This housing holds a laboratory valve together and plugs into its drive. Depths run from its front face; angles anticlockwise from the right, seen from the front.
- Front, 35.8 mm circle: M4 screws 9.7 deep at 90, 205, 335°; 3 x 12 mm pins, 7 proud, at 0, 180°. Cover 44 mm across.
- Inside: 18 x 2 mm O-ring on an 18 mm sleeve, squeezed 20%; 21.15 mm bearing ring ending at 5.5; 15.96 mm shaft, its 26 mm flange stopped at 7 against 1.9 kN; 26 mm thrust bearing.
- M28 x 1 nut: 26.96 mm register from 28.4, thread 31.9 to 36.4, load 2,750 N.
- Radial 3 x 12 mm stop pin at 270°, 8.7 deep, tip 10 mm off axis; 3 N m.
- Socket 40 x 20 mm; rear face at 36.5. There, on 34 mm: 3 x 12 mm key, 7 proud, 180°; M3 at 45, 225°; 4 x 2 mm tag, 270°.
- 500 a year; occasional drips.

Nearly every surface is round about one axis, so I turn the body from 303 bar, drill it from three sides and passivate it. 303 cuts cleanly; salty drips can pit it, so they must be rinsed off.

The O-ring's 20% squeeze makes the front bore 21.2 mm. A 30° lead-in opens it to 22 mm, the ring's free diameter, so it enters without being cut.

A lip 1.5 mm thick stops the flange. At 1.9 kN its shear is 1,900 / (π x 21.2 x 1.5) = 19 MPa. Its 17 mm bore clears the shaft by 0.5 mm a side.

The 27 mm chamber clears the bearing, guides the nut's register and is also the core of the M28 thread. That thread is 5.8 mm long, leaving 1.2 mm ahead of the nut for setting the load.

Pin holes are 0.02 mm tight. The M4 holes are tapped 11.5 mm and drilled 13.5, with 2.4 mm of wall to the chamber. The stop pin is held over 8.5 mm of wall. The spigot has a 2.5 mm bevel at its top as a lead-in.

The model, in build123d:

```python
"""Body."""

from math import cos, radians, sin, tan
from build123d import *

VALVE_D = 44
EDGE = 0.3  # broken edges
STATOR_T = 11.3
SCREW_CIRCLE, SCREW_ANGLES = 35.8, (90, 205, 335)
SCREW_D = 4
TAP_CORE, TAP_DEPTH, TAP_DRILLED = 3.3, 11.5, 13.5
DOWEL_D = 3
DOWEL_SUNK = 5
DOWEL_ANGLES = (0, 180)  # on the screw circle
PRESS = 0.02
RING_T = 3
COLLAR_L = 16.5
SPIGOT_D, SPIGOT_L = 40, 20
BEVEL = 2.5  # lead-in at the top of the spigot
GLAND_D, LIP_D, LIP_T, CHAMBER_D = 21.2, 17, 1.5, 27
GLAND_LEAD, GLAND_LEAD_ANGLE = 0.7, 30  # lets the O-ring in
REAR_CIRCLE, KEY_ANGLE, TAG_ANGLE = 34, 180, 270
MOUNT_ANGLES = (45, 225)
MOUNT_D = 3
MOUNT_CORE, MOUNT_TAPPED, MOUNT_DRILLED = 2.5, 6, 7.5
TAG_D = 4
TAG_PLAY = 0.1
TAG_POCKET = 2.3
STOP_ANGLE, STOP_INSET = 270, 1  # the stop pin is pressed in flush with the collar
FLOAT = 0.7  # the shaft's flange moves this far forward, to the lip, when the cover is off
SEAL_T = 2.5
GUIDE_T = 2.8
END_PLAY = 0.2
NUT_D = 28
NUT_THREAD_DEPTH = 5.8
GLAND_L = SEAL_T + END_PLAY + GUIDE_T
GLAND_MOUTH = GLAND_D + 2 * GLAND_LEAD * tan(radians(GLAND_LEAD_ANGLE))
BODY_L = COLLAR_L + SPIGOT_L
BODY_AT = STATOR_T + RING_T
FLANGE_AT = BODY_AT + GLAND_L + LIP_T + FLOAT
STOP_AT = FLANGE_AT + STOP_INSET
UP = (Align.CENTER, Align.CENTER, Align.MIN)


def on_circle(d, angles, z=0):
    return [(d / 2 * cos(radians(a)), d / 2 * sin(radians(a)), z) for a in angles]


def turned(*corners):
    """A round body from the (diameter, z) corners of its section."""
    with BuildPart(mode=Mode.PRIVATE) as body:
        with BuildSketch(Plane.XZ):
            Polygon(*[(d / 2, z) for d, z in corners], align=None)
        revolve(axis=Axis.Z)
    return body.part


def rims(part, d):
    """The round edges of that diameter, from the rear to the front."""
    return part.edges().filter_by(GeomType.CIRCLE).filter_by(lambda e: abs(2 * e.radius - d) < 0.001).sort_by(Axis.Z)


lip_end, thread_end = GLAND_L + LIP_T, BODY_L - NUT_THREAD_DEPTH
with BuildPart() as body:
    add(turned((GLAND_MOUTH, 0), (VALVE_D, 0), (VALVE_D, -COLLAR_L), (SPIGOT_D, -COLLAR_L), (SPIGOT_D, -BODY_L),
               (NUT_D, -BODY_L), (NUT_D, -thread_end), (CHAMBER_D, -thread_end), (CHAMBER_D, -lip_end),
               (LIP_D, -lip_end), (LIP_D, -GLAND_L), (GLAND_D, -GLAND_L), (GLAND_D, -GLAND_LEAD)))
    chamfer([*rims(body, VALVE_D), rims(body, SPIGOT_D)[0], rims(body, NUT_D)[0]], EDGE)
    with Locations(Location((0, SPIGOT_D / 2, -BODY_L), (45, 0, 0))):
        Box(SPIGOT_D, 2 * BEVEL * sin(radians(45)), 2 * BEVEL * sin(radians(45)), mode=Mode.SUBTRACT)
    with Locations(*on_circle(SCREW_CIRCLE, SCREW_ANGLES)):
        CounterBoreHole(TAP_CORE / 2, SCREW_D / 2, TAP_DEPTH, TAP_DRILLED)
    with Locations(*on_circle(SCREW_CIRCLE, DOWEL_ANGLES), *on_circle(REAR_CIRCLE, [KEY_ANGLE], -BODY_L)):
        Hole((DOWEL_D - PRESS) / 2, DOWEL_SUNK)
    with Locations(*on_circle(REAR_CIRCLE, MOUNT_ANGLES, -BODY_L)):
        Hole(MOUNT_D / 2, MOUNT_TAPPED)
        Hole(MOUNT_CORE / 2, MOUNT_DRILLED)
    chamfer(rims(body, MOUNT_D).group_by(Axis.Z)[0], EDGE)
    with Locations(*on_circle(REAR_CIRCLE, [TAG_ANGLE], -BODY_L)):
        Hole((TAG_D + TAG_PLAY) / 2, TAG_POCKET)
    with Locations(Pos(0, 0, BODY_AT - STOP_AT) * Rot(0, 0, STOP_ANGLE) * Rot(0, 90, 0)):
        Cylinder((DOWEL_D - PRESS) / 2, VALVE_D, align=UP, mode=Mode.SUBTRACT)

result = body.part
```
